- Encloses the leads between a servo motor's housing and its power connector.
- Datum: the housing's flat top, at the centre of its 36 mm lead opening.
- Housing: M4 screws at ±21 mm along the shaft and ±26 across; M5 earth screw 26 across, on the high side. The flat is 68.6 wide across the shaft. A 1.5 mm rubber gasket there works at 1.15.
- Connector hood: seats on a plane that slopes 35° across the shaft and passes 42.4 above the datum at the centre. M3 screws at ±31.5 along the shaft and ±17 along the slope, entering 7. Its gasket also goes from 1.5 to 1.15.
- Four 6 mm² leads and four thin ones, with bights up to 62 high that rise on the high side. A 30.4 mm sleeve lines their way through.
- Must conduct to earth. Coolant spray, IP65.
- 4,000 a year.

Both gaskets need a fixed squeeze and the leads need height on one side only. At 4,000 a year a pressure die casting in A380 gives this shape with 3 mm walls.

- The box is 70 mm square, 65.5 high on one side and about 16.5 on the other. It is parted along the sloping top. The outside has 0.7° of draft and the inside 1°, both opening upward, so the room needs no slide.
- Five pads, 8.5 across and 1.15 high, stand under the floor at the housing and earth screws. They stop the gasket at 23 % squeeze and make metal contact for earth.
- The sloping rim is milled down round four pads, 1.15 high, which do the same for the hood.
- Bosses run down the side walls to the floor, so they draw with the die, and take M3 threads 8.5 deep.
- A short collar pilots in the housing's opening and holds the lead sleeve.

The part in CadQuery (millimetres):

```python
"""Power box."""

import math
import cadquery as cq

WINDOW_D = 36  # the leads rise through it
THREAD = {2.5: (0.45, 2.05, 2.9), 3: (0.5, 2.5, 3.4), 4: (0.7, 3.3, 4.5), 5: (0.8, 4.2, 5.5), 6: (1, 5, 6.6), 8: (1.25, 6.8, 9), 12: (1.75, 10.2, 13.5)}
BOX = 70
BOX_HIGH = 65.5  # over the housing, on the high side, toward -y
BOX_SLOPE = 35
BOX_WALL = 3
BOX_DRAFT = 1
BOX_SCREWS = (21, 26)
BOX_PAD_D = 8.5
EARTH_SCREW = (0, -26)
GASKET_GAP = 1.15
HOOD_DRAFT = 0.7
HOOD_SCREWS = (31.5, 17)  # across, along the slope
HOOD_BOSS = (26.5, 14)  # inner face, length
HOOD_PAD_W = 5.4  # the hood is screwed down on four pads, which set the gasket's squeeze
HOOD_TAP_DEPTH = 8.5


def tan(degrees):
    return math.tan(math.radians(degrees))


def polar(radius, degrees):
    return radius * math.cos(math.radians(degrees)), radius * math.sin(math.radians(degrees))


def corners(x, y):
    return [(x, y), (-x, y), (-x, -y), (x, -y)]


def drill_depth(size, depth):
    return depth + 2.5 * THREAD[size][0]


def tapped(size, depth):
    """A blind tapped hole, from z = 0 downward: the thread, and the tap drill beyond it."""
    drill_r = THREAD[size][1] / 2
    deep = drill_depth(size, depth)
    return (
        cq.Workplane("XZ")
        .polyline([
            (0, 0),
            (size / 2, 0),
            (size / 2, -depth),
            (drill_r, -depth),
            (drill_r, -deep),
            (0, -deep - drill_r * tan(20)),
        ])
        .close()
        .revolve(360, (0, 0), (0, 1))
    )


BOX_TOP = cq.Plane((0, 0, BOX_HIGH - BOX / 2 * tan(BOX_SLOPE)), (1, 0, 0), (0, *polar(1, 90 - BOX_SLOPE)))
HOOD_SEAT = cq.Plane(BOX_TOP.toWorldCoords((0, 0, GASKET_GAP)), (1, 0, 0), BOX_TOP.zDir)
BOX_FLOOR = GASKET_GAP + BOX_WALL
BOX_DIE = BOX_HIGH + 2.5  # the draft starts here


def drafted(plan, bottom, draft):
    """The plan's outline at BOX_DIE, narrowing down to the bottom."""
    height = BOX_DIE - bottom
    outline = plan.reset().wires().val()
    foot = outline.offset2D(-height * tan(draft), "intersection")[0]
    return cq.Workplane(
        obj=cq.Solid.makeLoft(
            [outline.translate(cq.Vector(0, 0, BOX_DIE)), foot.translate(cq.Vector(0, 0, bottom))],
            True,
        )
    )


def box_hollow():
    """The room in the box, with a boss left on the side walls for each screw of the hood."""
    inside = BOX - 2 * BOX_WALL
    bosses = [
        (math.copysign(inside / 2, x), HOOD_SEAT.toWorldCoords((x, along, -HOOD_TAP_DEPTH / 2)).y)
        for x, along in corners(*HOOD_SCREWS)
    ]
    plan = (
        cq.Sketch()
        .rect(inside, inside)
        .push(bosses)
        .rect(inside - 2 * HOOD_BOSS[0], HOOD_BOSS[1], mode="s")
        .reset()
        .vertices()
        .fillet(1.5)
    )
    return drafted(plan, BOX_FLOOR, BOX_DRAFT)


def box_window():
    high = BOX_WALL + 4
    return cq.Workplane(
        obj=cq.Solid.makeCone(WINDOW_D / 2 - 2.8, WINDOW_D / 2 - 2.3, high, cq.Vector(0, 0, BOX_FLOOR - high))
    )


def box_floor_holes():
    return (
        cq.Workplane("XY")
        .pushPoints(corners(*BOX_SCREWS))
        .circle(THREAD[4][2] / 2)
        .pushPoints([EARTH_SCREW])
        .circle(THREAD[5][2] / 2)
        .extrude(BOX_FLOOR)
    )


def box_casting():
    plan = cq.Sketch().rect(BOX, BOX).vertices().fillet(2)
    above = cq.Workplane(HOOD_SEAT).rect(4 * BOX, 4 * BOX).extrude(2 * BOX)
    # pads set the gasket's squeeze, and earth the box
    pads = (
        cq.Workplane("XY")
        .pushPoints(corners(*BOX_SCREWS) + [EARTH_SCREW])
        .circle(BOX_PAD_D / 2)
        .extrude(GASKET_GAP)
    )
    # pilot in the housing's window
    pilot = cq.Workplane(
        obj=cq.Solid.makeCone(WINDOW_D / 2 - 0.6, WINDOW_D / 2 - 0.25, 4, cq.Vector(0, 0, GASKET_GAP - 4))
    )
    return (
        drafted(plan, GASKET_GAP, HOOD_DRAFT)
        .cut(above)
        .cut(box_hollow())
        .union(pads)
        .union(pilot)
        .cut(box_window())
        .cut(box_floor_holes())
    )


# the gasket's face, sunk around the hood's pads
gasket_face = (
    cq.Workplane(BOX_TOP)
    .rect(2 * BOX, 2 * BOX)
    .pushPoints([(math.copysign(BOX / 2, x), y) for x, y in corners(*HOOD_SCREWS)])
    .slot2D(BOX - 2 * HOOD_SCREWS[0] + HOOD_PAD_W, HOOD_PAD_W)
    .extrude(2 * GASKET_GAP)
)

hood_tap = tapped(3, HOOD_TAP_DEPTH).val()
hood_taps = (
    cq.Workplane(HOOD_SEAT)
    .pushPoints(corners(*HOOD_SCREWS))
    .eachpoint(lambda loc: hood_tap.moved(loc), True)
)

result = box_casting().cut(gasket_face).cut(hood_taps)
```
